- It spreads a spring's push over the soft wall of an ink bag.
- Datum: the plate's centre.
- Inner side: a steel leaf spring bears on a line 30 mm wide across the centre. Its two ears, 2.6 mm wide, reach 19 mm from the centre and are fixed to the plate.
- Outer side: a plastic sheet, 58.6 × 40.6 mm with 5.2 mm corners, is held by four 2 mm posts at 44 × 28 mm centres, formed in place by melting the flat sheet through holes in the plate. The sheet must overhang the plate by at least 1 mm all round, since a bare edge would cut the film.
- Load: up to 4.2 N at the centre, against even pressure on the other side.
- Wetted by water- or solvent-based ink.
- 1,000,000 a year.

Ink and a welded steel spring both suggest stainless, so it is 304 strip, 0.3 mm thick, pierced and blanked in one press tool. The burr faces the spring, away from the film.

At 56.2 × 38.2 mm it sits 1.2 mm inside the plastic sheet all round, and its 4 mm corners keep that margin even. The width leaves 0.1 mm beyond each spring ear.

For bending, each half carries 2.1 N centred 14 mm out: 29 N·mm over a section modulus of 0.57 mm³ is about 51 MPa, far below yield. The plate stays flat, with no ribs that would hold the spring off it.

Four 2 mm holes at 44 × 28 mm take the sheet's posts. The melt fills them, so they need no clearance.

The model, in FreeCAD:

```python
"""Pressure plate."""

import FreeCAD as App
import Part
from FreeCAD import Vector

LENGTH = 91.5
DEPTH = 60
SNOUT_L = 13.5
BAND = 4.7
FILM_SKIRT = 5
PLATE_T = 0.3
PLATE_R = 4
GUARD_LAP = 1.2
GUARD_L, GUARD_W = LENGTH - SNOUT_L - 2 * (BAND + FILM_SKIRT), DEPTH - 2 * (BAND + FILM_SKIRT)
STAKE_D = 2
STAKE_PITCH = (44, 28)

plate_l = GUARD_L - 2 * GUARD_LAP
plate_w = GUARD_W - 2 * GUARD_LAP
plate = Part.makeBox(plate_l, plate_w, PLATE_T, Vector(-plate_l / 2, -plate_w / 2, 0))
corners = [e for e in plate.Edges if abs(e.tangentAt(e.FirstParameter).z) > 0.99]
plate = plate.makeFillet(PLATE_R, corners)

stakes = [
    Part.makeCylinder(STAKE_D / 2, PLATE_T, Vector(x * STAKE_PITCH[0] / 2, y * STAKE_PITCH[1] / 2, 0))
    for x in (-1, 1)
    for y in (-1, 1)
]
plate = plate.cut(stakes)

result = plate
Part.show(result)
```
